Each of a quadrotor's four arms ends in a piece that carries the motor, which makes four a year. Take the rotor axis and the motor's seat as origin. The motor base is 28 mm across, with M3 threads on two diagonals, 19 and 16 mm apart, and its shaft end needs a 10.5 mm hole. The arm is a 5 mm plate on edge, from 0 to 12 mm below the seat; it ends 19 mm inboard of the axis and has 2.7 mm holes 24 and 34 mm inboard, at half its depth. From below, a guard carrier is clamped on by the motor's screws; its 28.4 mm seat has a rim 4 mm high, which starts 5 mm outboard of the axis and so leaves the arm's side open, and on that side its floor reaches 14 mm from the axis. The rotor pulls up with 9 N and twists with 0.155 N m. The carrier also passes on knocks of 10 N on the guard, along the arm or across it, 73 mm above the seat and 151 mm outboard of the axis.

The motor sits beyond the arm's tip, so the mount is a round platform with a clevis behind it. The platform is 28 mm across and 4 mm thick, to fill the carrier's seat.

The clevis is as deep as the arm, 12 mm, and its 5.1 mm slot leaves cheeks of 3.45 mm. The lift acts 29 mm from the middle of the two screws: 9 N × 29 mm / 10 mm = 26 N on each, and half the lift besides. A knock along the arm acts 79 mm above the screws and adds 10 N × 79 mm / 10 mm = 79 N, so the harder loaded screw carries about 110 N, which M2.5 takes easily. A knock across the arm turns the mount with 10 N × 180 mm = 1.8 N m and twists it about the arm's length with 10 N × 79 mm = 0.79 N m. The cheeks take both on the arm's faces: 90 N at each end of their 20 mm grip and 66 N at its upper and lower edges, together at most about 150 MPa in a cheek, where 6061-T6 yields at 276 MPa. One cheek is drilled clear and the other tapped, so no nuts are needed.

Below the platform everything within 14.5 mm of the axis is cut away, which clears the carrier's floor by 0.5 mm. Milling from 6061 gives the close slot and flat seat, and most of the shape is reached from below.

The model, in CadQuery:

```python
"""Motor mount."""

import math
import cadquery as cq

CLEAR_M25 = 2.7
CLEAR_M3 = 3.2
ROTOR_R = 210
ARM_T = 5
MOUNT_T = 4
CLEVIS_H = 12
CLEVIS_W = 12
CLEVIS_START = 171
CLEVIS_SLOT, CLEVIS_SLOT_END = ARM_T + 0.1, 193.6
CLEVIS_SCREWS_R = (176, 186)
MOTOR_D = 28
MOTOR_CLEAR_D = 10.5
MOTOR_HOLES = [(r * math.cos(math.radians(a)), r * math.sin(math.radians(a))) for r, a in ((9.5, 45), (8, 135), (9.5, 225), (8, 315))]  # the standard M3 pairs, 19 and 16 apart
FORK_CORNER_R = 3.5

clevis = (
    cq.Workplane("XY")
    .center((CLEVIS_START - ROTOR_R) / 2, 0)
    .rect(ROTOR_R - CLEVIS_START, CLEVIS_W)
    .extrude(-CLEVIS_H)
)
fork_corners = cq.selectors.BoxSelector(
    (-MOTOR_D / 2, -CLEVIS_W, -CLEVIS_H), (-1, CLEVIS_W, 0)
)

part = (
    cq.Workplane("XY")
    .circle(MOTOR_D / 2)
    .extrude(-CLEVIS_H)
    .union(clevis)
    .edges("|Z")
    .edges(fork_corners)
    .fillet(FORK_CORNER_R)
    .edges("|Z and <X")
    .fillet(1)
    .pushPoints([(CLEVIS_START - ROTOR_R, 0)])
    .slot2D(2 * (CLEVIS_SLOT_END - CLEVIS_START), CLEVIS_SLOT)
    .cutThruAll()
    .pushPoints([(0, 0)])
    .circle(MOTOR_CLEAR_D / 2)
    .cutThruAll()
    .pushPoints(MOTOR_HOLES)
    .circle(CLEAR_M3 / 2)
    .cutThruAll()
)

part = part.cut(
    cq.Workplane("XY", origin=(0, 0, -MOUNT_T)).circle(MOTOR_D / 2 + 0.5).extrude(-CLEVIS_H)
)

screws = cq.Workplane("XZ", origin=(0, 0, -CLEVIS_H / 2)).pushPoints(
    [(r - ROTOR_R, 0) for r in CLEVIS_SCREWS_R]
)
part = part.cut(screws.circle(2.5 / 2).extrude(CLEVIS_W, both=True))
part = part.cut(
    cq.Workplane("XZ", origin=(0, 0, -CLEVIS_H / 2))
    .pushPoints([(r - ROTOR_R, 0) for r in CLEVIS_SCREWS_R])
    .circle(CLEAR_M25 / 2)
    .extrude(CLEVIS_W)
)

result = part
```
